- Stops hot radiator air from leaking back past the side of a partition inside a generator set's canopy. One is needed at each side.
- Datum: the outer face of the partition's side flange, at the wall's mid-height. The flange has 31 of flat width.
- The canopy wall's skin is 36.1 away.
- A lining 20 thick covers that skin for 380 above and below the datum. Beyond that the skin is bare.
- The wall's top and bottom flanges are 886.2 apart.
- The wall is pushed on from the side after the partition is in place, and comes off for repairs.
- The fan's pressure across the gap is about 250 Pa (estimate), with air at about 75 °C.
- 800 a year.

The gap has two widths, 36.1 at bare skin and 16.1 at the lining, so the strip has a notch. It is 36.1 wide at its ends and 17.6 over the middle 760. There the wall squeezes it by 1.5, which closes small errors in the folded sheets. At its ends it isn't squeezed, so the seal there is still to be tested.

Foam suits this because the wall arrives sideways and only has to press. The air's push is small: 250 Pa on 17 900 mm² (36.1 x 886.2 less the notch's 18.5 x 760) is 4.5 N. I cut the strip flat from 20 mm acoustic foam and glue it to the partition, so that it stays put when the wall comes off.

Its length of 886.2 just fills the space between the wall's flanges. The 20 thickness sits within the 31 of flat flange. The notch is centred, so the same piece turned over serves the other side.

CAD program (CadQuery, mm):

```python
"""Partition strip. Fills the gap to the wall from the skid to the eaves, with a notch for the wall's lining; x = 0 lies on the partition's flange."""

import cadquery as cq

SKIN = 1.9
FOAM = 20
WIDTH = 900
HALF = WIDTH / 2
SKID_H = 180
EAVES = 1070
WALL_H = EAVES - SKID_H
LINING_EDGE = 65  # bare sheet above and below the linings, for the bolts
PARTITION_W = 824

LINING_H = WALL_H - 2 * LINING_EDGE
SEAL_SQUEEZE = 1.5  # of the foam between the partition and the canopy

width = HALF - SKIN - PARTITION_W / 2
notch = (
    cq.Workplane("XY", origin=(width - FOAM + SEAL_SQUEEZE, 0, 0))
    .box(FOAM - SEAL_SQUEEZE, LINING_H, FOAM, centered=(False, True, False))
)

result = (
    cq.Workplane("XY")
    .box(width, WALL_H - 2 * SKIN, FOAM, centered=(False, True, False))
    .cut(notch)
)
```
